The forked tail of a robot's forearm is pulled and pushed by a link. This pin joins fork and link.

Distances are from the fork's middle plane; the near side is positive.
- Fork: cast aluminium, two ears from 39 to 64 mm on either side, both bored 45 mm H7. Outside each bore is a recess, 70 mm across and 10 deep.
- Link: two taper roller bearings of 35 mm bore, whose inner rings end at -21 and +21. A seal for a 45 mm shaft runs from 23 to 30 on each side.
- On the far side, a loose sleeve, 35 x 45 mm, reaches from -21 to -65.5. A washer on its end, with one M10 screw and a shim of about 0.5 mm, clamps sleeve and bearings.
- Load: 64 kN at the middle, reversing.
- The clamping must not squeeze the ears together.
- It goes in from the near side. 300 a year.

The ears stand on both sides of the load, so each takes 32 kN. From the ears' middles at 51.5 mm to the bearings at about 12, that bends the 35 mm section with 1,260 N m, or about 300 MPa. Quenched and tempered 42CrMo4 has at least 650 MPa proof stress at this size; its life under the reversing peak is to be tested.

To go in from one side, the pin steps down: a 68 mm head, a 45 mm part through the near ear, then the 35 mm journal. The shoulder at 21 mm carries the first bearing, and the 45 mm part is the seal's land as well.

If the corner between journal and shoulder were sharp, a crack would start there: 32 kN at 30.5 mm from the ear's middle still gives 976 N m, or about 230 MPa. So this corner has a smooth radius of 0.8 mm, which clears the 1 mm corner of the bearing's inner ring. The radius still raises the stress about 2.3 times, to some 530 MPa. That is under the proof stress, but over the roughly 450 MPa that this steel bears without end, so the life test is to be done on pins with the radius.

The head is 6 mm thick and lies in the recess. Six M5 screws hold it to the near ear. Only that ear fixes the pin endwise, so the end screw squeezes bearings and sleeve but not the fork. The journal ends at -65, half a millimetre inside the sleeve's end, for the shim.

CAD program (FreeCAD, mm):

```python
"""Tail pin."""

import math
import FreeCAD as App
import Part
from FreeCAD import Vector

FIT = 0.03  # taken off pilots, sleeves and spigots: h7 in an H7 seat
PITCH = {10: 1.5}
TAP_DRILL = {10: 8.5}


def polar(r, angle):
    return r * math.cos(math.radians(angle)), r * math.sin(math.radians(angle))


def ring(pcd, count, start=0):
    return [polar(pcd / 2, start + 360 * k / count) for k in range(count)]


def half_section(*points):
    """Radius and height, for a revolve about Z."""
    corners = [Vector(r, 0, z) for r, z in points]
    return Part.Face(Part.makePolygon(corners + corners[:1]))


def tapped(d, depth, z):
    """The cutter of a blind tapped hole that goes up from z."""
    core = TAP_DRILL[d] / 2
    drilled = depth + 3 * PITCH[d]
    thread = Part.makeCylinder(d / 2, depth, Vector(0, 0, z))
    drill = Part.makeCylinder(core, drilled, Vector(0, 0, z))
    tip = Part.makeCone(core, 0, 0.6 * core, Vector(0, 0, z + drilled))
    return thread.multiFuse([drill, tip]).removeSplitter()


def broken(*points):
    """A half section whose corners marked with a third value are chamfered."""
    out = []
    for before, p, after in zip(points[-1:] + points[:-1], points, points[1:] + points[:1]):
        if len(p) > 2:
            for q in (before, after):
                t = p[2] / math.dist(p[:2], q[:2])
                out.append((p[0] + (q[0] - p[0]) * t, p[1] + (q[1] - p[1]) * t))
        else:
            out.append(p)
    return out


LINK_BEARING = (35, 18)  # a taper roller bearing: bore and width in all
SHORT_SPACER = 6
PIN_COLLAR = 45
SHIM = (12, 18, 0.5)  # between pin and end washer; its thickness is picked to set the bearings' preload
CONE_END = SHORT_SPACER / 2 + LINK_BEARING[1]
TAIL_SEAT = 64
TAIL_HEAD = (68, 6)
TAIL_HEAD_SCREWS = ring(57, 6)
TAIL_END = TAIL_SEAT + 1.5  # the tail pin's head is screwed to the near ear; its sleeve floats in the far ear and stands proud, so that the end washer clamps only the bearings
JOURNAL = (LINK_BEARING[0] - 0.01) / 2
JOURNAL_ROUND = 0.8  # smooth, where the journal meets the shoulder; it clears the 1 mm corner of the bearing's inner ring
TAIL_PIN_SECTION = broken((0, SHIM[2] - TAIL_END), (JOURNAL, SHIM[2] - TAIL_END, 1), (JOURNAL, CONE_END), ((PIN_COLLAR - FIT) / 2, CONE_END, 1.5), ((PIN_COLLAR - FIT) / 2, TAIL_SEAT),
                          (TAIL_HEAD[0] / 2, TAIL_SEAT, 0.5), (TAIL_HEAD[0] / 2, TAIL_SEAT + TAIL_HEAD[1], 1), (0, TAIL_SEAT + TAIL_HEAD[1]))

pin = half_section(*TAIL_PIN_SECTION).revolve(Vector(0, 0, 0), Vector(0, 0, 1), 360)
shoulder = [e for e in pin.Edges
            if isinstance(e.Curve, Part.Circle)
            and abs(e.Curve.Radius - JOURNAL) < 1e-4
            and abs(e.Curve.Center.z - CONE_END) < 1e-4]
pin = pin.makeFillet(JOURNAL_ROUND, shoulder)

pin = pin.cut(tapped(10, 20, SHIM[2] - TAIL_END))
for x, y in TAIL_HEAD_SCREWS:
    pin = pin.cut(Part.makeCylinder(5.5 / 2, TAIL_HEAD[1] + 2, Vector(x, y, TAIL_SEAT - 1)))

result = pin.removeSplitter()
Part.show(result)
```
